A drag chain feeds the moving head of a placing machine from above. Its end bracket sits on a flat steel arm, and we need the column that holds this arm up, 600 a year. The column stands on a steel foot plate, 70 x 38 x 6 mm, whose screws lie 28 mm either side of its middle. A 16 mm hole through the middle of the foot vents the column. From the top of the foot to the underside of the arm is 311 mm. The chain pulls 107 mm to one side of the column. When the head accelerates, chain and cables drag with about 30 N sideways. The edge of a beam passes 27 mm from the column's centre line. Foot and arm are the same weldable steel and never come apart from the column.

The pull is off centre, so the column is twisted as well as bent. A closed tube resists both; a flat bar or an angle would twist. I take square tube 30 x 30 x 2 mm in S235, sawn to 311 mm and welded at both ends.

At the foot, 30 N x 311 mm gives 9,300 N mm. With its rounded corners the tube has a section modulus of 1,810 mm³, so the stress is about 5 MPa, and the top moves about 0.05 mm. Strength would allow less, but 2 mm is a wall that welds without burning through.

The 30 mm width leaves 4 mm of the foot on its narrow sides for the weld, room for the screw heads on the other two, and 12 mm to the passing beam. There are no holes; a saw cut at each end is all the work.

CAD program (CadQuery, mm):

```python
"""Arm post. It stands along z, from the top of the foot at z = 136 to the underside of the arm at z = 447, with its centre line at x = 0, y = -132. The origin lies below it, in the head."""

import cadquery as cq

SKIN = 2
SIDE_TOP = 1140
GUIDES = {  # rail width, height, screw, grip; block top, gap, width, length, hole pitches, thread, depth
    25: (23, 22, 6, 13, 40, 5.5, 48, 84, 35, 35, 6, 8),
    20: (20, 17.5, 5, 9, 30, 4.6, 44, 77.5, 36, 32, 5, 6),
    9: (9, 6.5, 3, 3, 10, 2, 20, 29, 10, 15, 3, 3),
}
SADDLE_T = 20
RAIL_SEAT = 2  # each rail lies against the shoulder of a milled seat
Y_RAIL_Z = SIDE_TOP - RAIL_SEAT
SADDLE_Z = Y_RAIL_Z + GUIDES[25][4]
BEAM_Z = SADDLE_Z + SADDLE_T
BEAM_H = 140
BEAM_TOP = BEAM_Z + BEAM_H
X_RAIL_Z = BEAM_Z + RAIL_SEAT
CHAIN_R = 75
LOOP_H = 2 * CHAIN_R
ARM_POST, ARM_POST_WALL, ARM_POST_Y, ARM_FOOT_T, ARM_TOP_T = 30, 2, -132, 6, 3
BOARD_Z, TIP, LIFT_STROKE, ROLLER_GAP = 920, 106, 15.5, 0.5
OVERTRAVEL = 1
APEX_Z = BOARD_Z - OVERTRAVEL + TIP + LIFT_STROKE - ROLLER_GAP
CARRIAGE_T = 15
HEAD_TOP = X_RAIL_Z - GUIDES[20][4] - CARRIAGE_T - APEX_Z
ARM_TOP = BEAM_TOP + SKIN + LOOP_H - APEX_Z


def square_bar(width, radius, z):
    """A square bar with rounded corners on the post's centre line, between two levels."""
    return (
        cq.Workplane("XY", origin=(0, ARM_POST_Y, z[0]))
        .rect(width, width)
        .extrude(z[1] - z[0])
        .edges("|Z")
        .fillet(radius)
    )


def make_arm_post():
    z = (HEAD_TOP + CARRIAGE_T + ARM_FOOT_T, ARM_TOP - ARM_TOP_T)
    outside = square_bar(ARM_POST, 2 * ARM_POST_WALL, z)
    bore = square_bar(ARM_POST - 2 * ARM_POST_WALL, ARM_POST_WALL, z)
    return outside.cut(bore)


result = make_arm_post()
```
